- Purpose: to keep a drone's wing skin from buckling between the root and the aileron servo's bay. The skin is 0.7 mm ABS sheet, and at 4 g it is pressed spanwise with about 1.3 MPa.
- Place: two such parts lie on one skin of each wing panel, in rows 45 mm apart, and are bonded to it.
- Ends: from the root rib's outer face to the inner face of the servo rib, 562 mm further out.
- Between: two 3 mm ribs cross the line, with inner faces 142 and 376 mm from the root end. They can be notched up to 8 mm deep. The longest free bay is 231 mm.
- The skin is nearly straight along this line.
- Four per aircraft, 400 a year, and weight counts.

The skin can only stay flat if the strip behind it doesn't bow. Spruce is stiff for its weight and glues well, and a straight strip needs nothing but sawing to 562 mm.

The section is 3 x 6 mm, stood on its narrow side. Upright it has a second moment of 3 x 6³ / 12 = 54 mm⁴; laid flat, the same wood has a quarter of that.

The strip shares the skin's strain, so with its 45 mm of skin it carries about 145 N at 4 g. Bonded together, skin and strip have about 110 mm⁴ in terms of spruce, and buckle over the 231 mm bay at π² x 10,000 x 110 / 231² = 200 N.

It stays within the 8 mm allowed for notches. There are no holes, tapers or steps, so either end can go to the root.

CAD program (build123d, mm):

```python
"""Middle stringer."""

from build123d import *

PLY = 3
THICK_PLY = 4
WING_ROOT = 134
NACELLE_X = 358
NACELLE_COVER = (122, 488, 586)
WEB_Y = 611
RIBS = {"Inner rib": 280, "Break rib": 514, "Servo rib": 700, "Spar end rib": 860, "Outer rib": 1030, "Tip rib": 1203}
BAYS_FROM = WING_ROOT + THICK_PLY
STRINGER, STRINGER_PITCH, NOSE_STRINGER_Y = (3, 6), 45, 556
STRINGER_Y = [WEB_Y + PLY + STRINGER[0] / 2 + 0.15 + k * STRINGER_PITCH for k in range(5)]
INNER_BAYS, PAST_NACELLE = RIBS["Break rib"] - BAYS_FROM, NACELLE_X + NACELLE_COVER[0] / 2 + 7
STRINGERS = {  # length, and the side, station and inner end of each; they stop short of the nacelle and the servo bay
    "Long stringer": (RIBS["Tip rib"] - BAYS_FROM, [(side, STRINGER_Y[k], BAYS_FROM) for side, k in ((1, 0), (-1, 0), (1, 1), (1, 2), (1, 3), (-1, 3))]),
    "Middle stringer": (RIBS["Servo rib"] - BAYS_FROM, [(-1, y, BAYS_FROM) for y in STRINGER_Y[1:3]]),
    "Short stringer": (INNER_BAYS, [(side, STRINGER_Y[4], BAYS_FROM) for side in (1, -1)] + [(-1, y, RIBS["Tip rib"] - INNER_BAYS) for y in STRINGER_Y[1:3]]),
    "Inner nose stringer": (RIBS["Inner rib"] - BAYS_FROM, [(side, NOSE_STRINGER_Y, BAYS_FROM) for side in (1, -1)]),
    "Outer nose stringer": (RIBS["Tip rib"] - PAST_NACELLE, [(side, NOSE_STRINGER_Y, PAST_NACELLE) for side in (1, -1)]),
}
name = "Middle stringer"

with BuildPart() as strip:
    Box(STRINGERS[name][0], *STRINGER, align=(Align.MIN, Align.CENTER, Align.MAX))

result = strip.part
```
